Two camera barrels on an inspection robot are flushed with dry gas and must stay dry inside for years, in spray and dust; this part closes the rear of one. The barrel's end is a 98 mm circle with two flats 88 mm apart, blended by 12 mm radii. It has four M3 threads, 9 mm deep, at ±25 mm across and ±35.5 mm in height, and a 1.5 mm rubber gasket to be squeezed to 1.2. A self-adhesive desiccant cartridge, 40 mm across, needs a flat place inside. The barrel swings close past other equipment, so nothing should stand proud of the closed end, and the part may be 8 mm thick at most. Yearly need: 200.

Seal and cartridge both want a flat inner face, so the cap is a plain plate with the barrel's outline. There is no spigot to machine: the four screws place it closely enough on a flat gasket.

The thickness comes from the span between screws, 71 mm along the flats. A plate of 4.76 mm in 6061-T6 keeps pressing the gasket there. It also has depth for the countersinks: an M3 head takes 1.7 mm, and 3.1 mm of metal stays under it. The heads finish flush, as the swinging barrel asks.

Warming by 20 °C raises the sealed gas by about 7 kPa, which pushes on the cap with some 50 N, or 13 N a screw.

The plate is laser-cut, countersunk, tumbled to take the edge off the rim, and powder coated.

CAD program (build123d, mm):

```python
"""Rear cap."""

from functools import cache
from build123d import *

PLATE = 4.76
CLEAR = {3: 3.4, 4: 4.5, 5: 5.5, 6: 6.6, 8: 9, 10: 11}
SINK = 2.24  # ISO 10642 head, in diameters
BARREL_D = 98
BARREL_W = 88
BARREL_BLEND = 12
PORTS = [(i * 25, j * 35.5) for i in (1, -1) for j in (1, -1)]
CUT = Mode.SUBTRACT
UP, DOWN = (Align.CENTER, Align.CENTER, Align.MIN), (Align.CENTER, Align.CENTER, Align.MAX)


def top(z):
    return Plane.XY.offset(z)


def rod(plane, points, d, length, mode=Mode.ADD):
    """Round bosses that stand on a plane."""
    with Locations(plane), Locations(*points):
        Cylinder(d / 2, length, align=UP, mode=mode)


def holes(plane, points, d, depth):
    rod(plane.offset(-depth), points, d, depth, CUT)


def funnel(plane, points, mouth, throat, depth):
    with Locations(plane), Locations(*points):
        Cone(throat / 2, mouth / 2, depth, align=DOWN, mode=CUT)


def countersunk(plane, points, d, depth):
    holes(plane, points, CLEAR[d], depth)
    funnel(plane, points, SINK * d, CLEAR[d], (SINK * d - CLEAR[d]) / 2)


@cache
def barrel_outline():
    with BuildSketch() as sketch:
        Circle(BARREL_D / 2)
        Rectangle(BARREL_W, BARREL_D + 1, mode=Mode.INTERSECT)
        fillet(sketch.vertices(), BARREL_BLEND)
    return sketch.sketch


@cache
def make_rear_cap():
    with BuildPart() as cap:
        extrude(barrel_outline(), PLATE)
        countersunk(top(PLATE), PORTS, 3, PLATE)
    return cap.part


result = make_rear_cap()
```
